A beginner's drone needs a bumper at the end of each arm, pulled off by hand for packing. Sizes in millimetres from the rotor axis: x outward, h from the motor pod's floor toward the blades.
- The blades sweep a radius of 72, between h 11 and 27 over all arms.
- The pod is 24 wide, with a rounded nose at x 14. Under its floor is a seat 14.5 wide with a square end at x 7.5.
- Three ledges at h 3.7 face the floor. They are 4.4 wide and reach 8.9 to either side at x 1.5, and to x 9.2 ahead.
- Two beads, at x -11.4 to -9.3, reach 7.8 from the middle line.
- The guard goes on from outside, along x. Beginners will try it upside down, and that must not work.
- It takes light side pushes at its tip.
- 400,000 a year.

The bumper must snap on often and take knocks, so it is moulded in polypropylene, which bends without cracking.

Two rails, 2.1 mm wide, run out to x 81 and turn 24 mm toward the blades, joined by a bar at the tip. The blades pass more than 5 mm inside it. An open frame is light and blocks little air.

At the pod the frame is 3.4 mm deep and slides between floor and ledges with 0.15 mm above and below. Stiff cheeks lie 0.1 mm off the seat's sides and take the side push, so the snaps need not. Beyond each cheek a finger 1.3 mm thick and about 8 mm long snaps 0.5 mm over its bead. Its strain is 3 × 1.3 × 0.5 / (2 × 8²) = 1.5 %.

A rim 1.2 mm high stands outside the ledges. Offered upside down, it meets the pod and the guard will not go on.

CAD program (CadQuery, mm):

```python
"""Guard. x runs outward from the arm's hinge, with the rotor axis at x 82. The pod's floor is at z -17 and the blades lie toward -z, so h = -17 - z."""

import math
import cadquery as cq

DRAFT = 1.0  # the seat, and the guard's opening round it
PIN_DRAFT = 0.6  # the guard's rails, cheeks, fingers and pads
ARM = 82  # hinge to rotor
ARM_SEAM = -2.5
POD_NOSE = ARM + 15
POD_NOSE_R = 30
POD_FLOOR = -17
GUARD_PLAY = 0.15
GUARD_TOP, GUARD_DEEP, GUARD_RAIL, GUARD_REACH, GUARD_TIP = POD_FLOOR - GUARD_PLAY, 3.4, 2.1, 163, -41
GUARD_HALF = (11.4, 8.7)  # over the rails, at the pod and at the bend
GUARD_PADS = [(100, 10, -17.2), (124.5, 9, -17.9), (151, 7.8, -19.1)]  # ejector pads on each rail
SEAT_NOSE = ARM + 7.8
COLLAR, CHEEK_END = 7.35, ARM - 3.5  # the guard's cheeks lie along that seat's flats: their inner faces and their ends
GUARD_RIM = (1.5, 1.2)  # wide, high; outside the ledges, and meets the pod if the guard is upside down
FINGER = [(ARM + 1, 7), (CHEEK_END + 1, 7), (CHEEK_END, 7.95), (71.14, 7.95), (70.68, 7.3), (70.3, 7.3), (69.1, 8.05), (69.1, 9.25), (CHEEK_END, 9.25), (ARM + 1, 11)]  # a cheek, and its finger that snaps 0.5 over the bead


def tan(degrees):
    return math.tan(math.radians(degrees))


def both_sides(half):
    """A whole plan from the corners of its +y half."""
    return [*half, *((x, -y, r) for x, y, r in reversed(half) if y)]


def paired(x, y):
    return [(x, y), (x, -y)]


def rectangle(x0, x1, y0, y1, radius=0):
    return [(x0, y0, radius), (x1, y0, radius), (x1, y1, radius), (x0, y1, radius)]


def outline(workplane, corners, inset=0.0):
    """The lines and arcs through rounded corners, moved inward by inset."""
    points = [cq.Vector(x, y, 0) for x, y, _ in corners]
    way = math.copysign(1, sum(a.cross(b).z for a, b in zip(points, points[1:] + points[:1])))
    turns = []
    for k, (_, _, radius) in enumerate(corners):
        a, b = (points[k] - points[k - 1]).normalized(), (points[(k + 1) % len(points)] - points[k]).normalized()
        corner = points[k] + cq.Vector(0, 0, way).cross(a + b) * (inset / (1 + a.dot(b)))
        turn = way * a.cross(b).z / (1 + a.dot(b))
        run = abs(turn) * max(radius - math.copysign(1, turn) * inset, 0.3) if radius else 0
        turns.append((corner - a * run, corner + b * run, radius))
    first = turns[-1][1]
    path = workplane.moveTo(first.x, first.y)
    for start, end, radius in turns:
        path = path.lineTo(start.x, start.y)
        if radius:
            path = path.tangentArcPoint((end.x, end.y), relative=False)
    return path.close()


def drafted(corners, levels):
    """A solid through an outline at levels (height, inset)."""
    rims = [outline(cq.Workplane("XY", origin=(0, 0, z)), corners, inset).val() for z, inset in levels]
    return cq.Workplane(obj=cq.Solid.makeLoft(rims, True))


def leaning(widest, heights, inset=0.0, degrees=DRAFT):
    """Levels of a wall that leans in from the height widest toward the last of heights."""
    way = math.copysign(tan(degrees), heights[-1] - heights[0])
    return [(z, inset + (z - widest) * way) for z in heights]


def pins(places, d, tip, root):
    """Drafted bosses or cored holes that have this diameter at their tips."""
    high, way = abs(root - tip), math.copysign(1, root - tip)
    return [cq.Solid.makeCone(d / 2, d / 2 + high * tan(PIN_DRAFT), high, cq.Vector(x, y, tip), cq.Vector(0, 0, way)) for x, y in places]


def guard_underside():
    """The inner line of the guard's rails, from the pod to the tip."""
    return [(ARM - 2, GUARD_TOP - GUARD_DEEP, 0), (POD_NOSE, GUARD_TOP - GUARD_DEEP, 0), (125, GUARD_TOP - GUARD_DEEP - 0.6, 400), (GUARD_REACH - 4.6, GUARD_TOP - GUARD_DEEP - 2, 5), (GUARD_REACH - 2.8, GUARD_TIP + 3, 0)]


def make_guard():
    near, far = GUARD_HALF
    (rim, high), under, bar = GUARD_RIM, GUARD_TOP - GUARD_DEEP, GUARD_TIP + 3.6
    top = [(GUARD_REACH, GUARD_TIP, 0), (GUARD_REACH, GUARD_TIP + 3, 0), (GUARD_REACH - 1.9, GUARD_TOP - 2.4, 8), (125, GUARD_TOP - 0.8, 400), (POD_NOSE, GUARD_TOP, 0), (ARM - 2, GUARD_TOP, 0)]
    plan = both_sides([(ARM, 12.1, 0.8), (ARM + 11, near, 0), (GUARD_REACH - 9, far, 0), (GUARD_REACH + 1, far, 0)])
    window = both_sides([(POD_NOSE - 0.6, 0, POD_NOSE_R), (ARM + 12, near - GUARD_RAIL - 0.1, 1), (GUARD_REACH - 9, far - GUARD_RAIL, 0), (GUARD_REACH + 2, far - GUARD_RAIL, 0)])
    base = both_sides([(ARM + 0.8, 11.7, 0), (ARM + 11.2, near - 0.3, 2), (POD_NOSE - 0.9, 0, POD_NOSE_R)])
    inside = [(ARM - 5, y, r) if x < ARM + 1 else (x, y, r) for x, y, r in base]
    skirt = drafted(base, [(under - high, 0.05), (under + 0.5, 0)]).cut(
        drafted(inside, [(under - high - 1, rim - 0.05), (under + 1, rim)])
    )
    bevel = (
        cq.Workplane("YZ", origin=(GUARD_REACH - 5, 0, 0))
        .polyline([(far - 2.4, GUARD_TIP), (far + 1.6, GUARD_TIP), (far + 1.6, GUARD_TIP + 4)])
        .close()
        .extrude(6)
    )
    guard = (
        outline(cq.Workplane("XZ"), [*guard_underside(), (GUARD_REACH - 2.8, GUARD_TIP, 0), *top])
        .extrude(20, both=True)
        .intersect(drafted(plan, leaning(GUARD_TOP, (GUARD_TIP - 1, GUARD_TOP + 1), degrees=PIN_DRAFT)))
        .cut(drafted(window, [(bar, 2), *leaning(GUARD_TOP, (GUARD_TOP + 1, bar + 1.8), degrees=PIN_DRAFT)[::-1]]))
        .cut(bevel)
        .cut(bevel.mirror("XZ"))
    )
    for side in (1, -1):
        guard = guard.union(drafted([(x, side * y, 0) for x, y in FINGER], leaning(GUARD_TOP, (under, GUARD_TOP), degrees=PIN_DRAFT)))
    seat = rectangle(CHEEK_END - 2, SEAT_NOSE - (ARM_SEAM - GUARD_TOP) * tan(DRAFT), -COLLAR, COLLAR, 0.8)
    guard = guard.cut(drafted(seat, leaning(GUARD_TOP, (GUARD_TOP + 1, under - 1)))).union(skirt)
    for x, y, z in GUARD_PADS:
        for pad in pins(paired(x, y), 1.6, z + 0.3, z - 1):
            guard = guard.union(cq.Workplane(obj=pad))
    return guard


result = make_guard()
```
